A solar panel's frame has four hollow, anodised aluminium rails with 45° mitres. This part sits inside each corner and joins two of them.

The rails' chambers are 6.6 mm wide and 25.3 mm deep, with some extrusion tolerance, and meet at 90°. The datum is the corner where the inner faces of their outer walls meet. The part is pushed into one rail, then the other is pushed onto it. With the mitres shut, a punch drives each chamber's inner wall inward until it seats on the part, nominally 1 mm, centred 31 mm from the datum. The dent is 2.5 mm wide at its tip, with 45° flanks. Drain holes begin 56.8 mm from the datum and must stay open.

Wind of 2400 Pa on the triangle of glass beside a short rail, 545 x 272.5 / 2 mm², is 178 N, so 89 N passes through each corner. One earth point must serve all four rails. Expect salt air, -40 to +85 °C and 20 years outdoors. We need 80,000 a year.

The joint has to take up loose tolerances, lock and carry earth current. An L-shaped slice of ribbed 6063-T6 extrusion can do all three. Aluminium puts no steel into the rails where salt collects, and it stays bare for contact. The rails' anodising insulates, though, and the ribs and crimps must break through it. That is not yet shown: before release, pass 37.5 A, 2.5 times the panel's 15 A fuse, from the earth point to each other rail, and accept no more than 0.1 ohm.

Each leg is 38 mm long, so it stops well short of the drains. Its back is 3.2 mm thick. Sawn 24.9 mm deep, it sees 89 / (3.2 x 24.9) = 1.1 MPa of direct shear. Twist is the greater load: borne at the crimp, 31 mm along one leg, the 89 N twists the other by 89 x 31 = 2760 Nmm. That makes about 35 MPa, where 6063-T6 yields in shear near 100 MPa.

Three ribs on each leg, about 1 mm thick and raked at 45°, reach 6.68 mm. That is 0.08 mm more than the nominal chamber, where they bend on entry and hold the part for the crimp. A chamber 0.15 mm wider, which is ordinary for an extrusion, leaves them 0.07 mm loose, and the crimp has to take up the play. The head ahead of them is 6.2 mm thick and slides in freely behind a tapered nose.

A notch in the head matches the punch. Its floor is 5.68 mm from the outer face and a 1 mm dent in the nominal chamber would come to 5.6 mm, so the punch bottoms and clamps the leg against the outer wall. In the wider chamber 1 mm would end at 5.75 mm and clamp nothing, so the punch must be stopped by its force, not at a fixed stroke. The notch's 45° flanks stop the leg from pulling out.

The part in CadQuery (millimetres):

```python
"""Corner key."""

import cadquery as cq

DEPTH = 35
WALL = 1.2
WEB = 9
FLANGE_T = 1.8
RAIL_R = 0.4
KEY_LEG, KEY_BACK, KEY_GRIP, KEY_PLAY, KEY_CHAMFER, KEY_HEAD = 38, 3.2, 0.08, 0.4, 1, 11  # corner keys
RIBS, RIB_PITCH, RIB_LAND = 3, 4.5, 1.4  # the keys' ribs
CRIMP = 1
CRIMP_L = 2.5
CRIMP_AT = 31
GLASS_T, FRONT_T, CELL_T, REAR_T, BACK_T = 3.2, 0.45, 0.15, 0.6, 0.3  # front and rear: the encapsulant
BED = 0.4
GLASS_Z = WALL + BED
CELL_Z = GLASS_Z + GLASS_T + FRONT_T
MASK_Z = CELL_Z + CELL_T
SHEET_Z = MASK_Z + REAR_T
BACK_Z = SHEET_Z + BACK_T
SHELF_Z = BACK_Z + BED
CHAMBER_W, CHAMBER_H = WEB - 2 * WALL, DEPTH - FLANGE_T - SHELF_Z - WALL


def key_section():
    """An L. Each leg has a head that slides in freely and is notched for the crimp, and thin ribs, raked at 45 degrees, that bend on entry."""
    head, crest, notch = CHAMBER_W - KEY_PLAY, CHAMBER_W + KEY_GRIP, CHAMBER_W - CRIMP + KEY_GRIP
    floor, mouth, rake = CRIMP_L / 2, CRIMP_L / 2 + head - notch, crest - KEY_BACK
    leg = [(KEY_CHAMFER, 0), (KEY_LEG - 3 * KEY_CHAMFER, 0), (KEY_LEG, KEY_CHAMFER), (KEY_LEG, KEY_BACK), (KEY_LEG - head + KEY_BACK, head),
           (CRIMP_AT + mouth, head), (CRIMP_AT + floor, notch), (CRIMP_AT - floor, notch), (CRIMP_AT - mouth, head),
           (KEY_LEG - KEY_HEAD, head), (KEY_LEG - KEY_HEAD, KEY_BACK)]
    for i in range(RIBS):
        foot = KEY_LEG - KEY_HEAD - RIB_LAND - i * RIB_PITCH
        leg += [(foot, KEY_BACK), (foot - rake, crest), (foot - rake - RIB_LAND, crest), (foot - RIB_LAND, KEY_BACK)]
    leg.append((KEY_LEG - KEY_HEAD - (RIBS + 1) * RIB_PITCH, KEY_BACK))
    points = leg + [(y, x) for x, y in reversed(leg)]
    return cq.Sketch().polygon(points + points[:1]).vertices().fillet(RAIL_R).reset()


outline = key_section()
thickness = CHAMBER_H - KEY_PLAY

result = cq.Workplane("XY").placeSketch(outline).extrude(thickness)
```
